Needed: a cover plate for the machined front face of the upright that holds a rotary table's tilt drive. It shields the iron from flood coolant and chips. Three fittings pass through it and must seat on the iron itself. The carrier and the sight glass are already in place when the plate goes on.

Positions are from the upright's inner edge and from the tilt axis. The face is 115 mm wide and reaches from 91.7 mm above the axis to 124.3 mm below.
- Worm carrier: flange 86 mm across, 57 mm from the edge, 72 mm below the axis. To set the play, the fitter turns it with a pin in a 5 mm hole in its rim. The hole's centre is 5 mm above the iron.
- Oil sight glass: 26 mm across, 58 mm from the edge, 30 mm above.
- Air fitting: an elbow with a collar 14 mm across, 105 mm from the edge, 60 mm above. Its body is 31 mm high and stands clear of the plate; it is screwed in after the plate, and then takes a rigid air tube that runs down in front of the plate.

At the face's outer end, the wall of a sheet box stands out past it. The plate carries no load, and hands touch it during service. Quantity: 300 a year.

Nothing loads this plate, so thin flat sheet will do: DC01 steel, laser-cut, deburred where hands meet it, and powder coated.

The carrier's rim limits the thickness. Its pin hole begins 2.5 mm above the iron. A 1.5 mm sheet stays below it, while a 3 mm plate would cover its lower edge.

Each fitting passes through a clearance hole and seats on the iron. The holes are 88 mm for the carrier's flange, 27 mm for the sight glass and 16 mm for the air fitting. That leaves 1, 0.5 and 1 mm all round. Only the air fitting's collar passes its hole, not the elbow's body, so the air must be shut off and vented, the tube taken off and the elbow unscrewed before the plate comes off. The large hole still has 8 mm of sheet below it and 13 mm at each side.

The plate is 216 mm high, like the face, but only 114.5 mm wide. The missing 0.5 mm keeps it off the box's wall. Four M4 button screws near the corners hold it, clear of all three fittings.

The model, in CadQuery:

```python
"""Drive cover."""

import cadquery as cq

AXIS_Z = 241.3
LENGTH = 115
JOINT_Z = 117
TOP_Z = 333
ABOVE, BELOW = TOP_Z - AXIS_Z, AXIS_Z - JOINT_Z
TILT_WHEEL = 58
CENTRES = 72
ECCENTRIC = 1
FLANGE_D = 86
COVER_T = 1.5
PORT_UP = 60
DRIVE_PORT = 105
PORT_SEAT = 16
CLEAR = {3: 3.2, 4: 4.5, 5: 5.5, 6: 6.6, 8: 9, 10: 11}

DRIVE_TAPS = [(x, z) for x in (-72, 116) for z in (8, 107)]
SIGHT = [(-30, TILT_WHEEL)]
DRIVE_PORTS = [(-PORT_UP, DRIVE_PORT)]


def rounded(x0, x1, y0, y1, r, thickness):
    return (
        cq.Workplane("XY", origin=(x0, y0, 0))
        .box(x1 - x0, y1 - y0, thickness, centered=False)
        .edges("|Z")
        .fillet(r)
    )


def side_cover(taps, *openings):
    """Drawn with x outward along the axis and y down."""
    cover = rounded(0, LENGTH - 0.5, -ABOVE, BELOW, 1, COVER_T)
    for d, at in [(CLEAR[4], taps), *openings]:
        cover = (
            cover.faces(">Z")
            .workplane(origin=(0, 0, 0))
            .pushPoints([(z, x) for x, z in at])
            .hole(d)
        )
    return cover


result = side_cover(
    DRIVE_TAPS,
    (27, SIGHT),
    (PORT_SEAT, DRIVE_PORTS),
    (FLANGE_D + 2, [(CENTRES, TILT_WHEEL - ECCENTRIC)]),
)
```
